The rear end of a servo motor needs a cover over its encoder that also lets the encoder lead out, to IP65. From the cover's joint face, rearwards, the encoder is 48 mm across and ends at 30.5 mm, with wires round it out to a 34 mm radius; the cover may be 50 mm deep. It sits on a gasket 0.5 mm thick when closed, round a centring ring of 70 mm diameter that enters by 2 mm. M3 threads wait at (-20.7, 34.2) and every 90°, and bolt recesses 7.5 mm across at (21.5, 35) need gasket pressure all round. The outline is 80 mm square, with corners open from 26.5 mm off the centre lines for a screw key. The 6.6 mm lead leaves upwards 6 mm behind the joint, through a 9 x 3.5 mm rubber bush under a plate with two M3 screws 15 mm apart, which come coated with a compound that locks and seals their threads. 20,000 are built yearly.

A deep shell with wells and bosses is a die casting; A380 also takes knocks and threads. It draws off the core towards the mouth, with 0.8° outside and 1.6° inside. Walls start at 2.6 mm, the floor is 2.5 mm and the depth 35.5 mm, which leaves 2.5 mm behind the encoder.

Eight bosses stand round the mouth, at the screws and over the bolt recesses. They press the gasket there, and their inner faces stop about 0.2 mm from the centring ring, so they also centre the cover. Those over the bolts are cored out to avoid thick metal. The screw heads sit in wells, 10 mm from the joint, so M3 x 16 screws suffice.

For the lead, a pad rises 2 mm above the top and is faced flat. Its 9 mm counterbore is 3 mm deep, so the plate squeezes the bush by 0.5 mm. The hole below it is 7 mm. Pad, counterbore and M3 threads are machined in one setting. Both threads run through the wall into the encoder's room, so only coated screws may be used there: their compound keeps the water out.

CAD program (FreeCAD, mm):

```python
"""Encoder cover."""

import math
import FreeCAD as App
import Part
from FreeCAD import Vector

FRAME = 80
SIDE = FRAME / 2
LENGTH = 135  # mounting face to rear face
HOLLOW, HOLLOW_R, EDGE_R = 26.5, 5, 2.5  # the corners are hollow from here, for the heads of ISO 4762 M6 mounting screws
TIE_AT = (21.5, 35)
CLEAR = {3: 3.4, 4: 4.5}  # clearance holes, ISO 273 medium
HOUSING_Z, HOUSING_L = 10, 82
SHIELD_Z = HOUSING_Z + HOUSING_L
SHIELD_T = 7
SHIELD_END = SHIELD_Z + SHIELD_T
PILOT_D = 70
GASKET_SQUEEZED = 0.5
GASKET_ID = PILOT_D + 0.4
COVER_Z = SHIELD_END + GASKET_SQUEEZED
COVER_L, COVER_DRAFT, COVER_EDGE_R = LENGTH - COVER_Z, 0.8, 1
COVER_WALL, COVER_FLOOR, ROOM_DRAFT = 2.6, 2.5, 1.6
COVER_SCREW_AT, COVER_SEAT = (-20.7, 34.2), 10  # four M3 screws in wells
TIE_POCKET, TIE_POCKET_L = (7.4, 5.4), 29.5  # cores out the bosses over the tie bolts
PAD_W, PAD_L, PAD_SLOPE, PAD_H, PAD_FLANK = 23, 12, 2.5, 2, 60
PLATE_Z = 105.5
PLATE_SCREWS = 15
BUSH_OD = 9
BUSH_SEAT = 3
LEAD_HOLE_D = 7


def turned(point, degrees):
    """A point of the plane, turned about the origin."""
    c, s = math.cos(math.radians(degrees)), math.sin(math.radians(degrees))
    return (point[0] * c - point[1] * s, point[0] * s + point[1] * c)


def pinwheel(point, z=0):
    """The same place on each of the four sides."""
    return [Vector(*turned(point, 90 * k), z) for k in range(4)]


def ring(side, z):
    """A closed wire of four equal sides. Each arc of a side is given by centre, radius and the directions of its two ends."""
    arcs = []
    for k in range(4):
        for centre, radius, start, end in side:
            start, end = Vector(start).normalize(), Vector(end).normalize()
            middle = (start + end).normalize()
            arcs.append([Vector(*turned(centre + d * radius, 90 * k), z) for d in (start, middle, end)])
    edges = []
    for arc, following in zip(arcs, arcs[1:] + arcs[:1]):
        edges.append(Part.Arc(*arc).toShape())
        if arc[2].distanceToPoint(following[0]) > 1e-6:
            edges.append(Part.LineSegment(arc[2], following[0]).toShape())
    return Part.Wire(edges)


def body_outline(inset=0, z=0):
    """The square with hollow corners that collar, housing, shield and cover share."""
    corner = HOLLOW + HOLLOW_R
    x, y = HOLLOW - EDGE_R, SIDE - EDGE_R
    right, up, left, down = Vector(1, 0, 0), Vector(0, 1, 0), Vector(-1, 0, 0), Vector(0, -1, 0)
    return ring([
        (Vector(corner, corner, 0), HOLLOW_R + inset, down, left),
        (Vector(x, y, 0), EDGE_R - inset, right, up),
        (Vector(-x, y, 0), EDGE_R - inset, up, left),
    ], z)


def meeting(a, from_a, b, from_b):
    """The point at the given distances from a and b, on the left of the way from a to b."""
    way = b - a
    along = (from_a ** 2 - from_b ** 2 + way.Length ** 2) / (2 * way.Length)
    aside = math.sqrt(from_a ** 2 - along ** 2)
    way.normalize()
    return a + way * along + Vector(-way.y, way.x, 0) * aside


def room_outline(inset=0, z=0):
    """The outline of the cover's inside, rounded where the bosses meet the wall."""
    blend = 1.8
    c, corner_r = HOLLOW + HOLLOW_R, HOLLOW_R + COVER_WALL
    corner, next_corner = Vector(c, c, 0), Vector(-c, c, 0)
    tie, screw = Vector(*TIE_AT, 0), Vector(*COVER_SCREW_AT, 0)
    tie_r, screw_r = tie.Length - GASKET_ID / 2, screw.Length - GASKET_ID / 2
    up = Vector(0, 1, 0)

    # centres of the roundings, from the right corner to the left one
    y = SIDE - COVER_WALL - blend
    r1 = meeting(corner, corner_r + blend, tie, tie_r + blend)
    r2 = Vector(tie.x - math.sqrt((tie_r + blend) ** 2 - (y - tie.y) ** 2), y, 0)
    r3 = Vector(screw.x + math.sqrt((screw_r + blend) ** 2 - (y - screw.y) ** 2), y, 0)
    r4 = meeting(screw, screw_r + blend, next_corner, corner_r + blend)
    before = Vector(*turned(r4, -90), 0)

    return ring([
        (corner, corner_r + inset, before - corner, r1 - corner),
        (r1, blend - inset, corner - r1, tie - r1),
        (tie, tie_r + inset, r1 - tie, r2 - tie),
        (r2, blend - inset, tie - r2, up),
        (r3, blend - inset, up, screw - r3),
        (screw, screw_r + inset, r3 - screw, r4 - screw),
        (r4, blend - inset, screw - r4, next_corner - r4),
    ], z)


def top_edges(shape, z):
    """The edges that lie at height z."""
    return [e for e in shape.Edges if abs(e.CenterOfMass.z - z) < 0.001]


def cover_room():
    """The cover's inside; its bosses centre it on the pilot and press the gasket all round each screw and tie bolt"""
    depth = COVER_L - COVER_FLOOR
    inset = depth * math.tan(math.radians(ROOM_DRAFT))
    room = Part.makeLoft([room_outline(), room_outline(inset, depth)], True, True)
    return room.makeFillet(0.8, top_edges(room, depth))


def cover_casting():
    """The cover as it leaves the die, parted at its mouth."""
    inset = COVER_L * math.tan(math.radians(COVER_DRAFT))
    casting = Part.makeLoft([body_outline(), body_outline(inset, COVER_L)], True, True)
    casting = casting.makeFillet(COVER_EDGE_R, top_edges(casting, COVER_L))

    slope = math.tan(math.radians(PAD_FLANK))
    pad, spread = SIDE + PAD_H, (PAD_H + 2) / slope
    sections = []
    for z, top, width in ((0, pad + 0.75, PAD_W), (PAD_L - 0.4, pad + 0.45, PAD_W - 0.6), (PAD_L + PAD_SLOPE, SIDE - 0.5, PAD_W - 0.8)):
        low = SIDE - 2
        x_low = width / 2 + spread
        x_top = x_low - (top - low) / slope
        sections.append(Part.makePolygon([
            Vector(-x_low, low, z),
            Vector(x_low, low, z),
            Vector(x_top, top, z),
            Vector(-x_top, top, z),
            Vector(-x_low, low, z),
        ]))
    casting = casting.fuse(Part.makeLoft(sections, True, True)).removeSplitter()
    casting = casting.cut(cover_room())

    for place in pinwheel(COVER_SCREW_AT, COVER_SEAT):
        casting = casting.cut(Part.makeCone(3.05, 3.6, COVER_L - COVER_SEAT, place))
    for place in pinwheel(COVER_SCREW_AT):
        casting = casting.cut(Part.makeCone(CLEAR[3] / 2 + 0.3, CLEAR[3] / 2, COVER_SEAT, place))
    for place in pinwheel(TIE_AT):
        casting = casting.cut(Part.makeCone(TIE_POCKET[0] / 2, TIE_POCKET[1] / 2, TIE_POCKET_L, place))
    return casting


cover = cover_casting()
face_y, plate_z = SIDE + PAD_H, PLATE_Z - COVER_Z
inward = Vector(0, -1, 0)
cover = cover.cut(Part.makeBox(2 * PAD_W, 2, 2 * PAD_L, Vector(-PAD_W, face_y, plate_z - PAD_L)))  # the pad is faced
cover = cover.cut(Part.makeCylinder(BUSH_OD / 2, BUSH_SEAT, Vector(0, face_y, plate_z), inward))
cover = cover.cut(Part.makeCylinder(LEAD_HOLE_D / 2, 8, Vector(0, face_y, plate_z), inward))
for x in (-PLATE_SCREWS / 2, PLATE_SCREWS / 2):
    cover = cover.cut(Part.makeCylinder(3 / 2, 8, Vector(x, face_y, plate_z), inward))  # M3 through the wall

result = cover
Part.show(result)
```
